- Bottom plate of a lift column; it ties the column's walls to a sliding saddle and guides the lift screw's lower end.
- Datum: middle of its front bottom edge; x across, y back, z up.
- Saddle below: M6 threads at x ±30, y 14 and 38.
- Screw axis at x 54, y 40. Its lower bearing, 26 outside and 8 wide, has its underside at z 7. The screw is located at its top, and needs 0.5 of free growth here.
- Side walls at x ±72: M5 screws at y 12 and 60. Back wall at y 70: M6 at x −40, 0, 40. Front cover at y 0: M4 at x ±40. All at z 7.5.
- A stop buffer, 20 high with an M5 stud, stands at x 0, y 26; its top must be at z 35.
- The table tips the column forwards with 40 N m.
- 80 a year.

Everything meets in this plate, so it is milled from 6061: light on a moving saddle, and easy to thread on all four edges. The buffer's height sets its thickness at 15.

The bearing's seat is bored 9 deep for a ring 8 wide. The ring slides in it, with 1 mm of room below, so screw and column may grow differently without forcing the bearings. A 22 hole through the floor lets the ring be pushed out again.

The four M6 heads are sunk 6.5, which leaves 8.5 of metal under them. Tipped about its front edge, the plate pulls each rear screw with 40,000 / (2 × (38 + 14² / 38)) = 460 N, little for an M6.

The threads in the edges lie at mid-thickness. The M5 ones are 11 deep, with 5 mm of metal above and below. They are cut in a jig.

The part in build123d (millimetres):

```python
"""Column foot. The lower bearing's outer ring slides in its H7 bore; the upper pair alone locates the screw."""

from build123d import *

UP, DOWN, LEFT, RIGHT, FRONT, BACK = (0, 0, 1), (0, 0, -1), (-1, 0, 0), (1, 0, 0), (0, -1, 0), (0, 1, 0)


def both(half, middle=0):
    return (middle - half, middle + half)


def grid(us, vs):
    return [(u, v) for u in us for v in vs]


PITCH = {3: 0.5, 4: 0.7, 5: 0.8, 6: 1, 8: 1.25, 10: 1.5, 12: 1.75, 16: 2}
CLEARANCE = {3: 3.4, 4: 4.5, 5: 5.5, 6: 6.6, 8: 9, 10: 11}
CAP_HEAD = {3: 5.5, 4: 7, 5: 8.5, 6: 10, 8: 13, 10: 16}
SUNK = {m: m + 0.5 for m in CAP_HEAD}
COLUMN_W = 160
COLUMN_D = 82
CHEEK_T = 8
BACK_T = 12
FOOT_T = 15
COLUMN_IN = COLUMN_W / 2 - CHEEK_T
COLUMN_ROOM = COLUMN_D - BACK_T
SCREW_AT = (54, 40)
FOOT_SCREWS, BACK_SCREWS = grid(both(30), (14, 38)), grid((-40, 0, 40), [FOOT_T / 2])
CHEEK_FOOT_SCREWS = grid((12, 60), [FOOT_T / 2])
COVER_XS = both(40)
BUMPER_AT = (0, 26)
BEARING_D = 26
BEARING_W = 8
BEARING_FLOAT = 1  # room under the screw's lower bearing


def plane_at(way, level):
    return Plane.YZ.offset(level) if way[0] else Plane.XZ.offset(-level) if way[1] else Plane.XY.offset(level)


def pad(way, level, outline, length, mode=Mode.ADD):
    """Extrudes a polygon; a third number at a corner is its radius."""
    with BuildSketch(plane_at(way, level)) as sketch:
        Polygon(*[corner[:2] for corner in outline], align=None)
        for u, v, radius in [corner for corner in outline if len(corner) > 2 and corner[2]]:
            fillet(sketch.vertices().sort_by_distance((u, v, 0))[0], radius)
    extrude(sketch.sketch, amount=length, dir=way, mode=mode)


def block(xs, ys, zs, radius=0, way=UP, mode=Mode.ADD):
    """Extrudes a rectangle between limits; radius rounds the edges that run along way (UP, BACK or RIGHT)."""
    us, vs, span = (ys, zs, xs) if way[0] else (xs, zs, ys) if way[1] else (xs, ys, zs)
    pad(way, min(span), [(us[i], vs[j], radius) for i, j in ((0, 0), (1, 0), (1, 1), (0, 1))], abs(span[1] - span[0]), mode)


def boss(way, level, points, d, length, mode=Mode.ADD):
    with BuildSketch(plane_at(way, level)) as sketch:
        with Locations(*points):
            Circle(d / 2)
    extrude(sketch.sketch, amount=length, dir=way, mode=mode)


def drill(way, level, points, d, depth):
    boss(way, level, points, d, depth, Mode.SUBTRACT)


def tap_blind(way, level, points, m, depth):
    drill(way, level, points, m, depth)
    drill(way, level, points, m - PITCH[m], depth + 3 * PITCH[m])


def counterbore(way, level, points, m, through, sunk=None):
    drill(way, level, points, CLEARANCE[m], through)
    drill(way, level, points, CAP_HEAD[m] + 1, sunk or SUNK[m])


with BuildPart() as part:
    block(both(COLUMN_IN), (0, COLUMN_ROOM), (0, FOOT_T))
    drill(DOWN, FOOT_T, [SCREW_AT], BEARING_D, BEARING_W + BEARING_FLOAT)
    drill(DOWN, FOOT_T, [SCREW_AT], BEARING_D - 4, FOOT_T)
    counterbore(DOWN, FOOT_T, FOOT_SCREWS, 6, FOOT_T)
    drill(DOWN, FOOT_T, [BUMPER_AT], 5, FOOT_T)
    tap_blind(FRONT, COLUMN_ROOM, BACK_SCREWS, 6, 13)
    tap_blind(BACK, 0, grid(COVER_XS, [FOOT_T / 2]), 4, 8)
    for way in (LEFT, RIGHT):
        tap_blind(way, -way[0] * COLUMN_IN, CHEEK_FOOT_SCREWS, 5, 11)

result = part.part
```
